Each wheel servo of a small robot is held at its front ear by a block between two shelves, and one part should serve left and right, 200 a year. Put the datum midway between the ear's two holes, on the ear's seating face, with x toward the wheel and y to the rear. The holes are at z ±5 for 2.9 mm thread-forming screws, the shelves at z ±10, and 2.2 mm screws come down through the upper shelf at (−3.5, −4.2) and (−11.5, −4.2). The servo's case begins at y 3.8, a speaker at y −11.7, and leads pass at x −18. A stalled wheel puts 0.3 N·m on ears 48 mm apart, about 6 N here.

At 6 N the block is hardly stressed, so screw engagement and access set its size. It is a plain PA12 box of 15 × 11 × 20 mm, powder-printed upright. The 20 mm height fills the space between the shelves, and the rear face stays 0.5 mm clear of the servo.

To serve both sides, every hole goes right through. The two 2.3 mm pilots for the ear run across the full 15 mm, so either side face can carry a servo. The two 1.75 mm pilots for the shelf screws run in from both ends, 4 mm either side of the block's middle.

The two sets of holes cross in direction but not in place. They are 4.2 mm apart in y, which leaves 2.2 mm of nylon between them. A 0.3 mm lead-in starts the screws, at both ends of the shelf pilots and on one face for the ear's; the block is turned over to bring that face to the other servo.

CAD program (FreeCAD, mm):

```python
"""Motor block. Carries a wheel servo's front ear; origin in its middle. The same for both sides, turned over."""

import FreeCAD as App
import Part
from FreeCAD import Vector

PLATE = 2
FLOOR_Z, CHASSIS_Z = 8, 30  # undersides
FLOOR_TOP = FLOOR_Z + PLATE
TIER = CHASSIS_Z - FLOOR_TOP
PILOT_22 = 1.75
PILOT_29 = 2.3
LEAD_IN = 0.3
AXLE_Y = -26.5
MOTOR_L = 40.4
MOTOR_END = 10
MOTOR_HOLES = (48, 10)
MOTOR_Y = AXLE_Y - MOTOR_END + MOTOR_L / 2
BLOCK_Y = -42.5
BLOCK_W = 15
BLOCK_L = 11
BLOCK_SCREWS = [(dx, -2) for dx in (-4, 4)]


def bore(shape, d, mouth, bottom, lead):
    """Cuts a round hole, with a lead-in at its mouth."""
    r, depth = d / 2, (bottom - mouth).Length
    axis = (bottom - mouth) * (1 / depth)
    cone = Part.makeCone(r + lead, r, lead, mouth, axis)
    hole = Part.makeCylinder(r, depth - lead, mouth + axis * lead, axis)
    return shape.cut(hole.fuse(cone))


ear_y = MOTOR_Y - MOTOR_HOLES[0] / 2 - BLOCK_Y
block = Part.makeBox(BLOCK_W, BLOCK_L, TIER, Vector(-BLOCK_W / 2, -BLOCK_L / 2, -TIER / 2))
block = block.makeChamfer(0.5, [e for e in block.Edges if e.BoundBox.ZLength > TIER / 2])
for s in (1, -1):
    z = s * MOTOR_HOLES[1] / 2
    block = bore(block, PILOT_29, Vector(BLOCK_W / 2, ear_y, z), Vector(-BLOCK_W / 2, ear_y, z), LEAD_IN)
    for x, y in BLOCK_SCREWS:
        block = bore(block, PILOT_22, Vector(x, y, s * TIER / 2), Vector(x, y, 0), LEAD_IN)

result = block
Part.show(result)
```
